People guide a robot arm by hand while pressing a button on the side of its tool flange. This is the piece under the finger; the electric switch sits inside the flange.

Measured from the centre of the pocket's floor, outward positive:

- Pocket: round-ended, 18.4 × 11.4 mm.
- Hole in the floor: 4.5 mm, leading 6 mm down to the flange's inside.
- Switch plunger: tip at −8.2 mm. It needs 0.25 mm of travel.
- Flange surface: a cylinder of 31.5 mm radius, its axis at −27.5 mm and parallel to the pocket's short side. The button must not stand out of it.
- Flange's inside: a cylinder of 21.5 mm radius about the same axis.

The button must spring back by itself, stay in when pulled, and be fitted from outside without tools inside the flange. It is wiped daily. 400 are needed a year.

Cap, return spring, plunger and catch can all be one piece if it is rubber, so I mould it in silicone.

The cap is 18 × 11 mm, 0.2 mm clear of the pocket all round. Its top follows a 31.1 mm radius, 0.4 below the flange's surface. Underneath, a hollow 1.4 mm deep leaves a rim 1.5 mm wide. The rim rests on the floor, and the roof inside it dips under the finger.

A 4 mm stem runs down through the hole and ends in a cone 5.4 mm wide. The cone squeezes through the 4.5 mm hole and catches behind it. Its flat back lies 0.2 mm off the flange's inside in the middle, but that wall is curved and comes within 0.03 mm of the cone's two sides, so the float is 0.03 mm. Its tip stops 0.1 mm short of the plunger, so the switch is not held down at rest. Play, float and switch travel add up to 0.38 mm, well within the 1.4 mm stroke. The same cone can be stripped out of the mould's core.

The model, in FreeCAD:

```python
"""Button."""

import FreeCAD as App
import Part
from FreeCAD import Vector

TUBE = 63
FLANGE_ROOM = 43
BUTTON = (18, 11)
BUTTON_FLOOR = 27.5
BUTTON_STEM = 4


def slot(length, width, height):
    r = width / 2
    x = length / 2 - r
    wire = Part.Wire([
        Part.LineSegment(Vector(-x, -r, 0), Vector(x, -r, 0)).toShape(),
        Part.Arc(Vector(x, -r, 0), Vector(x + r, 0, 0), Vector(x, r, 0)).toShape(),
        Part.LineSegment(Vector(x, r, 0), Vector(-x, r, 0)).toShape(),
        Part.Arc(Vector(-x, r, 0), Vector(-x - r, 0, 0), Vector(-x, -r, 0)).toShape(),
    ])
    return Part.Face(wire).extrude(Vector(0, 0, height))


def rod(d, z0, z1):
    return Part.makeCylinder(d / 2, z1 - z0, Vector(0, 0, z0))


BUTTON_REACH = BUTTON_FLOOR - FLANGE_ROOM / 2 + 0.2  # from the pocket's floor to the barb
BUTTON_BARB = 1.9

button = slot(BUTTON[0], BUTTON[1], 5)
button = button.common(Part.makeCylinder(TUBE / 2 - 0.4, 30, Vector(0, -15, -BUTTON_FLOOR), Vector(0, 1, 0)))
button = button.cut(slot(BUTTON[0] - 3, BUTTON[1] - 3, 1.4))  # room to press it in
stem = rod(BUTTON_STEM, -BUTTON_REACH, 1.4)
barb = Part.makeCone(BUTTON_STEM / 2 - 0.3, BUTTON_STEM / 2 + 0.7, BUTTON_BARB,
                     Vector(0, 0, -BUTTON_REACH - BUTTON_BARB))
button = button.multiFuse([stem, barb]).removeSplitter()

result = button
Part.show(result)
```
